Distance along a pouch is measured by a small wheel with a rubber tyre, and you are designing the wheel body. The tyre is a standard 30 x 3 mm O-ring. Fitted, it should measure 38 mm outside, drive by its own grip and come off for replacement. The wheel is pressed on the knurled end of a steel shaft, 2.9 mm across and 3.8 mm long. Datum is the outer face of the shaft's ball bearing, where the knurl begins. The bearing's inner ring is 4.3 mm across there and turns with the shaft; everything outside it stands still. A fixed wall lies 4.4 mm from the datum. The tyre bears on the pouch with about 1 N, and runout shows up directly as an error in print length. Indoors, dry. Fifty a year.

Runout matters more than strength at 1 N, so the bore and the tyre's groove are turned in one holding. Acetal cuts cleanly, is light to spin up and grips a knurl when pressed on. The bore is 2.8 mm for the 2.9 mm shaft.

For 38 mm over a 3 mm cord the groove's floor must be 32 mm across. That stretches the ring's centreline from 33 to 35 mm, or 6 %, enough to hold it without glue. The stretched cord is about 0.1 mm thinner, so the outside comes to about 37.8 mm, which calibration takes up. The groove has the cord's own round shape and is 0.7 mm deep below a 33.4 mm rim, so most of the rubber stands clear and the ring can be rolled off.

The rim is 3.4 mm wide. A hub 4.2 mm across and 0.4 mm high touches only the bearing's inner ring and keeps the wheel off the parts that stand still. Overall that makes 3.8 mm, with 0.6 mm left to the wall.

The part in OpenSCAD (millimetres):

```openscad
// Encoder wheel. Its origin is on the axis, in the face toward the wall, 3.8 mm from the datum; z points toward the bearing.

$fn = 180;

TYRE_BORE = 32;
TYRE_CORD = 3;
WHEEL_D = 33.4;
WHEEL_W = 3.4;
WHEEL_BORE = 2.8;
WHEEL_HUB = [4.2, 0.4];  // diameter, height

module wheel() {
    rotate_extrude()
        difference() {
            polygon([
                [WHEEL_BORE / 2, 0],
                [WHEEL_D / 2, 0],
                [WHEEL_D / 2, WHEEL_W],
                [WHEEL_HUB[0] / 2, WHEEL_W],
                [WHEEL_HUB[0] / 2, WHEEL_W + WHEEL_HUB[1]],
                [WHEEL_BORE / 2, WHEEL_W + WHEEL_HUB[1]]
            ]);
            // tyre groove
            translate([(TYRE_BORE + TYRE_CORD) / 2, WHEEL_W / 2])
                circle(d = TYRE_CORD);
        }
}

wheel();
```
